The bell is the rotating shell of an outrunner. It links a ring of magnets to the shaft and carries the propeller. Heights are from the arm's top face, on the motor's axis.

- Shaft: 5.23 mm in diameter, pressed in from below. Its 7 mm collar stops at 15 mm.
- Propeller: a flat plastic hub, 12.6 mm across, sits at 19 mm and is clamped down by an M5 nut. The blades sweep just above, so nothing else may reach that height.
- Steel magnet ring: 26.76 mm outside, from 4.5 to 13.25 mm, glued in.
- Windings: they end at 14.5 mm and need cooling air.

It passes 0.22 N m to the propeller and may spin at 52,900 rpm. Every gram here slows the craft's response. We build 12,000 a year.

The steel ring carries the flux, so the shell can be light: 7075-T6, turned, with the crown then milled open.

The skirt is bored to 26.8 mm and is slightly barrelled, 28.2 mm at its widest, which leaves a wall of only 0.5 to 0.7 mm round the ring. A ledge at 13.25 mm stops the ring. The ceiling is at 15 mm, 0.5 mm above the windings.

Five spokes taper outward, each with a 1.3 mm rib slanting from its root to the rim. The openings between them let air to the windings and take metal off the crown.

The hub is bored to 5.2 mm for a 0.03 mm press and is 4 mm long. Its 11 mm seat has twelve radial grooves, 0.25 mm deep. They bite into the plastic hub, so torque doesn't rely on friction alone.

The model, in FreeCAD:

```python
"""Bell."""

import math

import FreeCAD as App
import Part
from FreeCAD import Vector

STATOR_Z = 6
STATOR_H = 7
MAGNET_H = 7.5
MAGNET_Z = STATOR_Z + (STATOR_H - MAGNET_H) / 2
BELL_D, BELL_END_D, BELL_Z, BELL_RIM, BELL_TOP = 28.2, 27.8, 4.5, 15.7, 19
RING_D = 26.8
RING_H = MAGNET_Z + MAGNET_H - BELL_Z
LEDGE_BORE = 23.4  # ring and magnets stop on this ledge of the bell
BELL_CEILING, BELL_SEAT_D, BELL_NECK, BELL_CROWN = 15, 11, 18.3, (12.9, 16.5)
SPOKES = 5
SPOKE = [(5, 2.2), (16, 1), (16, -0.2), (5, -1)]  # its foot: it tapers, and leans a little off the radius
BRANCH, BRANCH_W = [(5.6, -1.2), (12.4, -9.3)], 1.3  # a lower rib slants from each spoke's root to the rim
BRANCH_TOP, BRANCH_CUT, BRANCH_RUN = 16.55, 1.5, 3  # one stroke takes its top down, from so far beyond its root
WINDOW_IN, WINDOW_OUT, WINDOW_R, WINDOW_FLOOR = 7.3, 12.3, 0.85, 14.6  # between each spoke and its rib, the rim too is cut down to this floor
BEVEL_FROM, BEVEL_ANGLE = 16, 30  # above this height the flanks of spokes, ribs and rim lean back
SKIRT_EDGE = 0.2
SERRATIONS, SERRATION_DEPTH = 12, 0.25  # the seat bites into the propeller's hub
HUB_BORE = 5.2

ORIGIN, UP = Vector(0, 0, 0), Vector(0, 0, 1)


def polar(r, angle):
    return Vector(r * math.cos(math.radians(angle)), r * math.sin(math.radians(angle)), 0)


def disc(r):
    return Part.Face(Part.Wire(Part.makeCircle(r)))


def bell_branch(width, start=0):
    """A strip along the slanted rib, from so far beyond its root."""
    root, tip = [Vector(x, y, 0) for x, y in BRANCH]
    along = (tip - root).normalize()
    root = root + along * start
    ahead = along * (width / 2)
    side = UP.cross(along) * (width / 2)
    return Part.Face(Part.Wire([
        Part.LineSegment(root - side, tip - side).toShape(),
        Part.Arc(tip - side, tip + ahead, tip + side).toShape(),
        Part.LineSegment(tip + side, root + side).toShape(),
        Part.Arc(root + side, root - ahead, root - side).toShape(),
    ]))


def bell_openings():
    """From one spoke to the next: the wedge that runs out through the rim beside the spoke, and the window beyond the rib."""
    pitch = 360 / SPOKES
    spoke = [Vector(x, y, 0) for x, y in SPOKE]
    turn = App.Rotation(UP, -pitch)
    flank = [turn.multVec(p) for p in spoke[:2]]
    corners = flank + [polar(BELL_D, -pitch / 2)] + spoke[2:]
    gap = Part.Face(Part.makePolygon(corners + corners[:1]))
    gap = gap.common(disc(BELL_D / 2 + 1.2)).cut(bell_branch(BRANCH_W))
    beyond, beside = sorted(gap.Faces, key=lambda f: f.CenterOfMass.y)
    band = disc(WINDOW_OUT).cut(disc(WINDOW_IN))
    return [beside, beyond.common(band).Faces[0]]


def bell_cutter(face):
    """An opening with round corners: upright from its floor, then flaring."""
    well = face.translated(UP * WINDOW_FLOOR).extrude(UP * (BEVEL_FROM - WINDOW_FLOOR))
    well = well.makeFillet(WINDOW_R, [e for e in well.Edges if e.BoundBox.ZLength > 1])
    foot = max(well.Faces, key=lambda f: f.CenterOfMass.z).OuterWire
    height = BELL_TOP - BEVEL_FROM
    head = foot.makeOffset2D(height * math.tan(math.radians(BEVEL_ANGLE)), 2).Wires[0]
    return [well, Part.makeLoft([foot, head.translated(UP * height)], True, True)]


ring_top, seat, bore, end = BELL_Z + RING_H, BELL_SEAT_D / 2, HUB_BORE / 2, BELL_END_D / 2

outline = [
    (end, BELL_RIM), BELL_CROWN, (seat, BELL_NECK), (seat, BELL_TOP), (bore, BELL_TOP), (bore, BELL_CEILING + 0.3), (bore + 0.1, BELL_CEILING),
    (LEDGE_BORE / 2, BELL_CEILING), (LEDGE_BORE / 2, ring_top), (RING_D / 2, ring_top), (RING_D / 2, BELL_Z), (end - SKIRT_EDGE, BELL_Z), (end, BELL_Z + SKIRT_EDGE),
]
points = [Vector(x, 0, z) for x, z in outline]
skirt = Part.Arc(points[-1], Vector(BELL_D / 2, 0, (BELL_Z + SKIRT_EDGE + BELL_RIM) / 2), points[0]).toShape()
profile = Part.Wire(Part.makePolygon(points).Edges + [skirt])
bell = Part.Face(profile).revolve(ORIGIN, UP, 360)

opening = bell_branch(BRANCH_CUT, BRANCH_RUN).translated(UP * BRANCH_TOP).extrude(UP * (BELL_TOP - BRANCH_TOP))
for face in bell_openings():
    opening = opening.multiFuse(bell_cutter(face))
for i in range(SPOKES):
    bell = bell.cut(opening.rotated(ORIGIN, UP, i * 360 / SPOKES))

length, width = 2 * seat - bore, SERRATION_DEPTH * math.sqrt(2)
serration = Part.makeBox(length, width, width, Vector(seat - length / 2, -width / 2, -width / 2))
serration = serration.rotated(ORIGIN, Vector(1, 0, 0), 45).translated(UP * BELL_TOP)
bell = bell.cut([serration.rotated(ORIGIN, UP, i * 360 / SERRATIONS) for i in range(SERRATIONS)])

result = bell.removeSplitter()
Part.show(result)
```
